The throwing head of a ball launcher is split down the middle. Each side meets the same neighbours, once turned half round the ball line, except for the plunger, which only one side of each head has; 24,000 sides a year.

Datum: ball line and wheel axes. (back, up), then distance out from the split.
- Own motor: (0, -43.5), face at 11, can 27.7 x 38, boss 10 mm, two M2.5 threads 16 apart.
- The other side's wheel, 50 mm across: (0, 43.5). It must come out sideways through this part.
- Front plate: at -32.5 back, 154 high, 82 wide at the middle, 50 at the ends. Its 3 mm lugs lie on the split at (-26, ±69).
- Rear: a 48 mm tube on the ball line, with a flange 56.6 mm across inside, up to 34.4 back.
- Press-in plunger, 6 x 7 mm: (31.2, 0), mouth at 28.7.
- Side cover screws, 2.9 mm: (-15, -57) and (28, -57), seat at 34.

Each throw pushes the wheel with 30 N, 11 mm from the motor's face. Motor leads must cross to the other side clear of the wheels.

Because both sides see the same neighbours but for the plunger, one shape can serve twice, and one ABS mould makes all 24,000. Each shell therefore carries half of every joint: two screws enter from each side, and a spigot on one shell finds a socket in the other.

The wall is 2.2 mm. The motor sits in a round well with a 2 mm floor and is screwed from the wheel side. A throw tips it with 30 x 11 = 330 N mm; about the can's edge, that pulls the two screws with some 24 N together. The well leaves 0.6 to 1 mm of air round the can.

Above is a rounded window of 51 x 51 mm for the other wheel. Its middle lies 4 mm behind and 9 mm below the wheel's axis, so the wheel first slides off its shaft, then tips and comes out edge first. The rear wall has half of a 48.3 mm bore, so closing the head traps the tube's flange. A six-sided seat, 5.85 mm across flats, grips the plunger without splitting its boss; in the other shell of the head it stays empty. Moulded ducts at the rear take the leads across behind the wheels.

CAD program (CadQuery, mm):

```python
"""Head shell. Used twice, turned half round the shot line: it holds the motor of one wheel and is open over the other."""

import math
import cadquery as cq

WALL = 2.5
THIN = 2.0
RIB = 1.8
DRAFT = 0.6
PILOT, CLEAR, BOSS = 2.3, 3.2, 6.0                     # ST2.9 tapping screws
FACE_FRONT = -35
HEAD_REAR = 37
HEAD_HALF, HEAD_WAIST, HEAD_END, SHELL = 77, 41, 25, 2.2
WHEEL_D = 50
WHEEL_GAP = 37
WHEEL_Z = (WHEEL_D + WHEEL_GAP) / 2
MOTOR_X, MOTOR_HOLES = 11, 16                          # 385 motor
SHELL_TIES, LOBE_SCREWS = [(-26, 69), (27, 68)], [(-15, -57), (28, -57)]
TUBE_R = 24
BELL_R = 28.3
DETENT_Y = 31.2
PLUNGER_SEAT = 5.85
PLUNGER_L = 7
PLUNGER_COLLAR = (6.5, 1)
PLUNGER_X = BELL_R + 0.4
SHELL_PILOT, DUCT_Y, DUCT_Z, DUCT_W = (5.2, 1.5), (31.5, 34.7), 40, 5


def lean(length, draft=DRAFT):
    return abs(length) * math.tan(math.radians(draft))


def strip(a, b, width, start, end):
    """A rib of that width from a to b."""
    length = math.dist(a, b)
    angle = math.degrees(math.atan2(b[1] - a[1], b[0] - a[0]))
    return (
        pad(-length / 2, length / 2, -width / 2, width / 2, start, end)
        .rotate((0, 0, 0), (1, 0, 0), angle)
        .translate((0, (a[0] + b[0]) / 2, (a[1] + b[1]) / 2))
    )


def pad(y0, y1, z0, z1, start, end, r=0, draft=DRAFT, corners=None):
    """A rectangle, rounded at the chosen corners, from one level of X to another; it narrows by the draft on its way."""

    def section(inset):
        sketch = cq.Sketch().rect(y1 - y0 - 2 * inset, z1 - z0 - 2 * inset)
        return sketch.vertices(corners).fillet(r - inset) if r else sketch

    tip = section(lean(end - start, draft)).moved(cq.Location(cq.Vector(0, 0, end - start)))
    return (
        cq.Workplane("YZ", origin=(start, (y0 + y1) / 2, (z0 + z1) / 2))
        .placeSketch(section(0), tip)
        .loft(ruled=True)
    )


def boss(centres, d, start, end, draft=DRAFT):
    """Round bosses of diameter d at their root."""
    height = abs(end - start)
    cones = [
        cq.Solid.makeCone(d / 2, d / 2 - lean(height, draft), height, cq.Vector(start, y, z), cq.Vector(end - start, 0, 0))
        for y, z in centres
    ]
    return cq.Workplane(obj=cq.Compound.makeCompound(cones))


def hole(centres, d, start, end):
    return cq.Workplane("YZ", origin=(start, 0, 0)).pushPoints(centres).circle(d / 2).extrude(end - start)


def pilot(centres, mouth, end, d=PILOT):
    """The hole for a tapping screw; it narrows with its core pin."""
    return boss(centres, d, mouth, end, 0.5)


FACE_BACK = FACE_FRONT + WALL


def shell_form(inset):
    """The right half of the head's body; with an inset, its room, which is open at the front."""
    front, half = FACE_BACK - 2 * inset, HEAD_HALF - inset
    form = pad(front, HEAD_REAR - inset, -half, half, 0, HEAD_WAIST + 2, 9 - inset, 0.55, ">X")
    flank = (HEAD_WAIST - HEAD_END) / HEAD_HALF
    ridge = HEAD_WAIST - inset * math.hypot(1, flank)
    end = HEAD_HALF + 10
    far = ridge - end * flank
    roof = (
        cq.Sketch()
        .polygon([(-10, -end), (far, -end), (ridge, 0), (far, end), (-10, end), (-10, -end)])
        .vertices(">X")
        .fillet(12 - inset)
    )
    form = form.intersect(cq.Workplane("XZ").placeSketch(roof).extrude(50, both=True))
    if not inset:
        form = (
            form.edges()
            .filter(
                lambda e: e.BoundingBox().xmin > 20
                and e.Center().y > FACE_BACK + 2
                and not (abs(e.Center().z) < 10 and e.Center().y < 30)
            )
            .fillet(2)
        )
    return form


MOTOR_AT = (0, -WHEEL_Z)
MOTOR_SCREWS = [(y, -WHEEL_Z) for y in (-MOTOR_HOLES / 2, MOTOR_HOLES / 2)]
LOBE_SEAT, TIE_SEAT, LUG_HALF = 34, 4, 1.5

heads, threads = SHELL_TIES, [(y, -z) for y, z in SHELL_TIES]
shell = shell_form(0).cut(shell_form(SHELL))

inside = (
    cq.Workplane(obj=boss([MOTOR_AT], 34.4, HEAD_WAIST, MOTOR_X - THIN).solids().val())
    .union(boss(LOBE_SCREWS, BOSS + 0.4, HEAD_WAIST, LOBE_SEAT - 10.5))
    .union(strip(LOBE_SCREWS[0], MOTOR_AT, 4.6, HEAD_WAIST, LOBE_SEAT - 10.5))      # ties the front boss to the motor's well
    .union(boss([(DETENT_Y, 0)], 9.5, HEAD_WAIST, PLUNGER_X + PLUNGER_COLLAR[1]))
)
for z in (-DUCT_Z, DUCT_Z):
    inside = inside.union(
        pad(DUCT_Y[0] - RIB, HEAD_REAR, z - DUCT_W / 2 - RIB, z + DUCT_W / 2 + RIB, HEAD_WAIST, 0, 1.5)
    )
for ties, d in ((heads, 10), (threads, BOSS + 0.8)):
    inside = inside.union(boss(ties[:1], d, HEAD_WAIST, LUG_HALF)).union(boss(ties[1:], d, HEAD_WAIST, 0))
inside = inside.intersect(shell_form(SHELL / 2))

shell = (
    shell.union(inside)
    .union(boss(LOBE_SCREWS, BOSS, LOBE_SEAT - 6.5, LOBE_SEAT))
    .cut(pilot(LOBE_SCREWS, LOBE_SEAT, LOBE_SEAT - 9))
    .cut(boss([MOTOR_AT], 29.6, HEAD_WAIST, MOTOR_X))
    .cut(hole([MOTOR_AT], 10.2, 0, MOTOR_X))
    .cut(hole(MOTOR_SCREWS, 2.8, 0, MOTOR_X))
    .cut(boss(heads, 6.6, HEAD_WAIST, TIE_SEAT))
    .cut(hole(heads, CLEAR, 0, TIE_SEAT))
)
# a spigot and its socket line the two halves up
shell = (
    shell.union(boss(threads[1:], SHELL_PILOT[0], 0, -SHELL_PILOT[1], 3))
    .cut(boss(heads[1:], SHELL_PILOT[0] + 0.15, 0, SHELL_PILOT[1] + 0.2, 3))
    .cut(pilot(threads, -SHELL_PILOT[1], 24))
)
# a six-sided seat grips the plunger on its flats, which give without splitting the boss
shell = shell.cut(
    cq.Workplane(cq.Plane(origin=(PLUNGER_X, DETENT_Y, 0), xDir=(0, 0, 1), normal=(1, 0, 0)))
    .polygon(6, 2 * PLUNGER_SEAT / math.sqrt(3))
    .extrude(PLUNGER_L + 0.5)
)
# the ducts keep the leads of the bottom motor off its tyre
for z in (-DUCT_Z, DUCT_Z):
    shell = shell.cut(pad(*DUCT_Y, z - DUCT_W / 2, z + DUCT_W / 2, 0, HEAD_WAIST, 1))
shell = shell.cut(cq.Workplane("XZ", origin=(0, HEAD_REAR - 3, 0)).circle(TUBE_R + 0.15).extrude(-4))
shell = shell.cut(pad(-21.5, 29.5, 9, 60, 20, HEAD_WAIST + 2, 20))

result = shell
```
